Please design the lid of the sealed electronics tub in a robot mower. x runs to the tail from mid wheelbase, z up from the ground.

The tub's rim lies at z = 206. Outside, its walls run from x = −282 to 290 and y = ±106, corners cut back 45, with a 15 mm flange and a 3 mm cord seal. Holes for 3.9 mm screws: y = ±115.5 at x = −228, −152, −78, 0, 78, 155, 232; also (−291.5, ±42), (286, ±102), (299.5, ±30).

A 220 g LiDAR stands on top at z = 226, on four 3.9 mm screws at x = −227 and −173, y = ±27. Sockets: M12 at (−140, −60), (−140, 40), (−140, 72); M8 at (228, 0), (228, −24). A vent plug needs a 12 mm hole at (228, −50).

Board leads rise to z = 244 between x = −35 and 122; the keypad's screw heads hang down to z = 259. The cutting deck's lift actuator, 33 mm across, stands in the tub at (−53, 0) and reaches z = 249. Hose water reaches the outside. 20,000 a year.

The lid must press a seal evenly over more than half a metre, so I want a stiff, flat flange and one piece. PP-GF30, injection moulded, gives both, and its sides, level roof and flange are 3 mm. The steep slopes of the roof are thinner, down to 2.4 mm before the high part and 2.1 mm behind it, which is enough where nothing is fastened.

The roof follows what lies beneath and above. It is level at 226 under the LiDAR, rises to 256 over the board leads, 3 mm below the keypad's screws, and drops to 214 at the tail. The sides lean 2° so that the deep form leaves the mould, and the corners inside are rounded by 1.5.

Three ribs cross the high roof, the widest flat area. They end at z = 246, still 2 mm above the leads. The lift actuator stands higher than that, under the plain roof with 4 mm to spare; the front rib, at x = −72, passes it by about 1.5 mm and must not move back. The LiDAR's four screws go into blind bosses, 10.6 mm deep, so they open no path for water. Twenty 4.5 mm holes take the rim screws, outside the seal. Socket holes are 0.3 over thread size.

The model, in CadQuery:

```python
"""Inner cover."""

import math
import cadquery as cq

WALL = 3
DRAFT = 1
SLIGHT = 0.7  # draft of ribs, bosses and cores
COVE = WALL / 2
BOSS, PILOT, CLEAR, BITE = 8.4, 3.1, 4.5, 12  # for tapping screws 3.9
LIDAR_SEAT_Z = 226
LIDAR_SCREWS = [(-200 + dx, dy) for dx in (-27, 27) for dy in (-27, 27)]
TUB_PLAN = [(-282, 106, 45), (290, 106, 45)]
RIM_Z = 206
FLANGE = 15
COVER_TOP = [(-330, 212, 0), (-245, LIDAR_SEAT_Z, 6), (-120, LIDAR_SEAT_Z, 8), (-85, 256, 8), (122, 256, 8), (160, 214, 6), (340, 214, 0)]


def both(points):
    """The points and their images on the other side of the mower."""
    return [(x, side * y) for side in (-1, 1) for x, y in points]


COVER_SCREWS = both([(x, 115.5) for x in (-228, -152, -78, 0, 78, 155, 232)] + [(-291.5, 42), (286, 102), (299.5, 30)])
LARGE = 12
SMALL = 8
COVER_SOCKETS = {"lidar": (LARGE, -140, -60), "camera": (LARGE, -140, 40), "keypad": (LARGE, -140, 72), "light": (SMALL, 228, 0), "rain": (SMALL, 228, -24)}
VENT_PLUG, VENT_HOLE = (228, -50), 12


def tan(degrees):
    return math.tan(math.radians(degrees))


def whole(half):
    """A half plan, from nose to tail, closed by its mirror image."""
    return [*half, *[(x, -y, cut) for x, y, cut in reversed(half)]]


def outline(sketch, corners):
    """A closed outline through corners (x, y, rounding), drawn on a workplane."""
    flat = [cq.Vector(x, y) for x, y, _ in corners]
    for k, corner in enumerate(flat):
        cut = corners[k][2]
        start = corner + (flat[k - 1] - corner).normalized() * cut
        end = corner + (flat[(k + 1) % len(flat)] - corner).normalized() * cut
        sketch = sketch.lineTo(start.x, start.y) if k else sketch.moveTo(start.x, start.y)
        if cut:
            sketch = sketch.bezier([(corner.x, corner.y), (end.x, end.y)], includeCurrent=True)
    return sketch.close()


def prism(z0, z1, draft=DRAFT, inset=0.0):
    """The tub's plan, moved inward by inset at z0, narrowing toward z1 by the draft."""
    wires = []
    for z, i in ((z0, inset), (z1, inset + (z1 - z0) * tan(draft))):
        half = [(x - i * math.copysign(1, x), y - i, cut - i) for x, y, cut in TUB_PLAN]
        wires.append(outline(cq.Workplane("XY", origin=(0, 0, z)), whole(half)).val())
    return cq.Workplane(obj=cq.Solid.makeLoft(wires, True))


def bores(points, d):
    """Round holes right through the cover."""
    return cq.Workplane("XY", origin=(0, 0, RIM_Z - 1)).pushPoints(points).circle(d / 2).extrude(60)


def pilot(z0, z1, d=PILOT):
    """A cored hole for a tapping screw, with a lead-in at its mouth z0."""
    r = d / 2
    profile = [(0, z0 + 1), (r + 0.4, z0 + 1), (r + 0.4, z0), (r, z0 - 0.5), (r - (z0 - z1) * tan(0.6), z1), (0, z1)]
    return cq.Workplane("XZ").polyline(profile).close().revolve(360, (0, 0), (0, 1))


def under(profile, lift=0.0, reach=330, floor=20):
    """All that lies under a side profile of (x, z, rounding), right across the mower."""
    corners = [(x, z + lift, cut) for x, z, cut in profile] + [(profile[-1][0], floor, 0), (profile[0][0], floor, 0)]
    return outline(cq.Workplane("XZ", origin=(0, reach, 0)), corners).extrude(2 * reach)


def round_the_roof(edge):
    """Whether an edge lies between the roof and the walls."""
    centre = edge.Center()
    return edge.BoundingBox().zmin > RIM_Z + 1 and (abs(centre.y) > 1 or abs(centre.x) > 260)


def cover_form(inset):
    roof = [(x - math.copysign(inset / 3, x) * (z > 230), z, cut) for x, z, cut in COVER_TOP]
    form = prism(RIM_Z - inset / 3, 262, 2, inset).intersect(under(roof, -inset))
    return form.edges().filter(round_the_roof).fillet(COVE if inset else WALL)


# the room inside, less the bosses and ribs that hang from the roof
bosses = (
    cq.Workplane("XY", origin=(0, 0, LIDAR_SEAT_Z - BITE))
    .pushPoints(LIDAR_SCREWS)
    .circle(BOSS / 2)
    .extrude(BITE, taper=-SLIGHT)
)
ribs = (
    cq.Workplane("XY", origin=(0, 0, 246))
    .pushPoints([(x, 0) for x in (-72, 20, 70)])
    .rect(2, 220)
    .extrude(11, taper=-SLIGHT)
)
room = cover_form(WALL).cut(bosses).cut(ribs)

# the tub and its flange, with a cove between them
cover = (
    cover_form(0)
    .union(prism(RIM_Z, RIM_Z + WALL, DRAFT, -FLANGE))
    .edges(cq.selectors.BoxSelector((-285, -108, RIM_Z + WALL - 0.5), (292, 108, RIM_Z + WALL + 0.5), boundingbox=True))
    .fillet(COVE)
    .cut(room)
)

# screws, sockets and vent
cover = cover.cut(bores(COVER_SCREWS, CLEAR))
for x, y in LIDAR_SCREWS:
    cover = cover.cut(pilot(LIDAR_SEAT_Z, LIDAR_SEAT_Z - 10.6).translate((x, y, 0)))
for d, *p in COVER_SOCKETS.values():
    cover = cover.cut(bores([tuple(p)], d + 0.3))
cover = cover.cut(bores([VENT_PLUG], VENT_HOLE))

result = cover
```
